A water hose coupling seals where the flat nose of a 45.5 mm adapter is pressed against a ring at the bottom of its socket. Design that ring.

- It sits in a recess 49.4 mm in diameter and 6.5 mm wide, behind a 46 mm bore.
- Shut, the nose stops 5.36 mm from the recess floor.
- The water way beyond is 24 mm and must stay clear when the ring is squeezed.
- It seals 6.8 bar on both faces.
- It must not fall out when uncoupled, yet the owner changes it with bare fingers.
- It must interchange with the trade's standard ring, 49.2 x 34.5 x 6.35 mm.
- It meets greasy waste water and up to 60 °C.
- 50,000 a year, plus spares.

Grease rules out rubbers that swell in oil, so I take nitrile. At 65 Shore A it is soft enough to fold by hand.

The standard size suits the recess. The outside overlaps the 46 mm bore by 1.6 mm a side, which keeps the ring in. The nose squeezes it from 6.35 to 5.36 mm, or 16%. Rubber keeps its volume, so it bulges inward: the 34.5 mm hole shrinks to about 31 mm, still well clear of the 24 mm water way.

The section is a plain rectangle with 1 mm corner radii, which help it slip past the edge of the bore. Both faces are flat and alike, so it can't be fitted the wrong way round.

It is compression moulded. The mould parts between the two faces, so that no flash lies across the seal.

CAD program (CadQuery, mm):

```python
"""Gasket."""

import cadquery as cq

GASKET_OD, GASKET_ID, GASKET_T, GASKET_R = 49.2, 34.5, 6.35, 1

result = (
    cq.Workplane("XY")
    .circle(GASKET_OD / 2)
    .circle(GASKET_ID / 2)
    .extrude(GASKET_T)
    .edges("%CIRCLE")
    .fillet(GASKET_R)
)
```
